**Part:** the middle length of the top flange on a rock breaker's bent box boom, at its knee. 40 a year.

**Datum:** the boom's foot pin, with x toward the tip pin and y up.

- It lies on the webs' upper edges: an arc of 885 mm radius about (1892, 268), then straights that fall 22.6° toward the tip and 32° toward the foot.
- The webs' outer faces are 151 mm either side of the middle.
- At x = 1000 and x = 3050 it joins flange plates, 312 wide and 15.88 thick, with square ends. These joints must carry the full flange force and can be welded only from outside. A backing strip lies under each.
- Bending at the knee is up to 276 kN m, with 634 mm between the flanges' middles.
- Cylinder lugs are welded on top, from x = 2290 to 2648. They stand between the webs, so under each of their ends a 12.7 mm diaphragm, welded to this plate and both webs, takes their load to the webs.
- The load reverses, with hammer shocks.

The flange force is 276 / 0.634 = 435 kN. I keep the neighbours' section, 312 × 15.88 in S355, which takes that at a mean of 88 MPa even if the webs carry nothing. It also passes the webs' outer faces by 4.8 mm on each side, a ledge for the long seams.

Round the bend, the force also bends the plate across the 277 mm between the webs. If its whole width worked alike, the two 12.7 mm webs would take a third of the knee's bending and leave 58 MPa along the plate. On a mean radius of 893 that would press on it with 58 × 15.88 / 893 = 1.03 MPa, and bow a strip that merely rests on the webs by 1 mm. But a bow of 58 / 210,000 × 893 = 0.25 mm already slackens it, so the middle sheds its force to the webs and to the plate beside them. Reckoned as a strip on an elastic bed, the plate works over only some 140 mm of its width, and the webs take half the bending. That makes 435,000 / 2 / (140 × 15.88) = 98 MPa along the plate beside the webs, and 0.85 of that, 83 MPa, across its middle. The two peaks lie apart, so the plate sees about 100 MPa, under the 355 MPa at which S355 yields.

The blank is laser cut and rolled to an inner radius of 885, with straight ends left on it. One rolled plate puts no seam across the knee, where the force is greatest.

Both ends are bevelled at 45° from the outer face, down to a root of 1.5 mm. The neighbours stay square, so only this plate needs bevelling, and the weld runs through onto the backing strip from the one side that can be reached. If the plate ended exactly where its neighbours begin, with no gap at the root, the weld couldn't be relied on to do so. Each end therefore stops 6 mm short of its neighbour, bevel and all, so that the root pass fuses both plates to the strip. The long edges get a 0.5 mm chamfer, because they lie open to hands and hoses.

The model, in CadQuery:

```python
"""Boom knee top."""

import math
import cadquery as cq

T16 = 15.88
BREAK = 0.5  # chamfer on the long edges, which lie open to the hand
KNEE = (1952, 838)
BOOM_HALF, LIP, BOOM_SKIN = 148, 8, T16
FOOT_TUBE_D = 139.7
BOOM_TOP = [(4235, 252), (1892, 268, 885), (121, 50, 130), (0, 0, FOOT_TUBE_D / 2)]
TOP_SPLICES = (3050, 1000)
ROOT_FACE = 1.5
ROOT_GAP = 6  # between each end and its neighbour, so that the root pass fuses both to the backing strip


def polar(origin, length, angle):
    return origin[0] + length * math.cos(math.radians(angle)), origin[1] + length * math.sin(math.radians(angle))


def heading(a, b):
    return math.degrees(math.atan2(b[1] - a[1], b[0] - a[0]))


def radius(item):
    return item[2] if len(item) > 2 else 0


def runs(path):
    """The straights (start, end, heading) of a line that is laid round circles like a belt; a negative radius turns right."""
    found = []
    for a, b in zip(path, path[1:]):
        way = heading(a, b) + math.degrees(math.asin((radius(a) - radius(b)) / math.dist(a[:2], b[:2])))
        found.append((polar(a, radius(a), way - 90), polar(b, radius(b), way - 90), way))
    return found


def station(path, run, x):
    """The point over x on a straight of a line."""
    start, _, way = runs(path)[run]
    return polar(start, (x - start[0]) / math.cos(math.radians(way)), way)


def plate_ends(path):
    """Both ends of a bent plate's line: the point, and the headings into the plate and through it."""
    (start, _, first), (_, end, last) = runs(path)[0], runs(path)[-1]
    return [(start, first, first - 90), (end, last + 180, last - 90)]


def top_at(x):
    return station(BOOM_TOP, int(x < KNEE[0]), x)


KNEE_TOP = [top_at(TOP_SPLICES[0]), BOOM_TOP[1], top_at(TOP_SPLICES[1])]
BOOM_FLANGE = BOOM_HALF + LIP
upper, foot = (polar(end, ROOT_GAP, inward) for end, inward, _ in plate_ends(KNEE_TOP))  # KNEE_TOP runs from neighbour to neighbour
bend = KNEE_TOP[1]
path = [upper, bend, foot]
t = BOOM_SKIN
half = BOOM_FLANGE

(_, bend_start, first), (bend_end, _, last) = runs(path)
middle = first + (last - first) % 360 / 2 - 90

# The edge view of the bent plate, which lies right of its line
part = (
    cq.Workplane("XY")
    .moveTo(*upper)
    .lineTo(*bend_start)
    .threePointArc(polar(bend, radius(bend), middle), bend_end)
    .lineTo(*foot)
    .lineTo(*polar(foot, t, last - 90))
    .lineTo(*polar(bend_end, t, last - 90))
    .threePointArc(polar(bend, radius(bend) + t, middle), polar(bend_start, t, first - 90))
    .lineTo(*polar(upper, t, first - 90))
    .close()
    .extrude(half, both=True)
)

# The edges that run along the bent plate
part = part.faces("|Z").edges().filter(lambda e: abs(e.Length() - t) > 0.01).chamfer(BREAK)

for end, inward, through in plate_ends(path):
    corner = polar(end, t, through)
    bevel = (
        cq.Workplane("XY")
        .polyline([polar(end, ROOT_FACE, through), corner, polar(corner, t - ROOT_FACE, inward)])
        .close()
        .extrude(half, both=True)
    )
    part = part.cut(bevel)

result = part
```
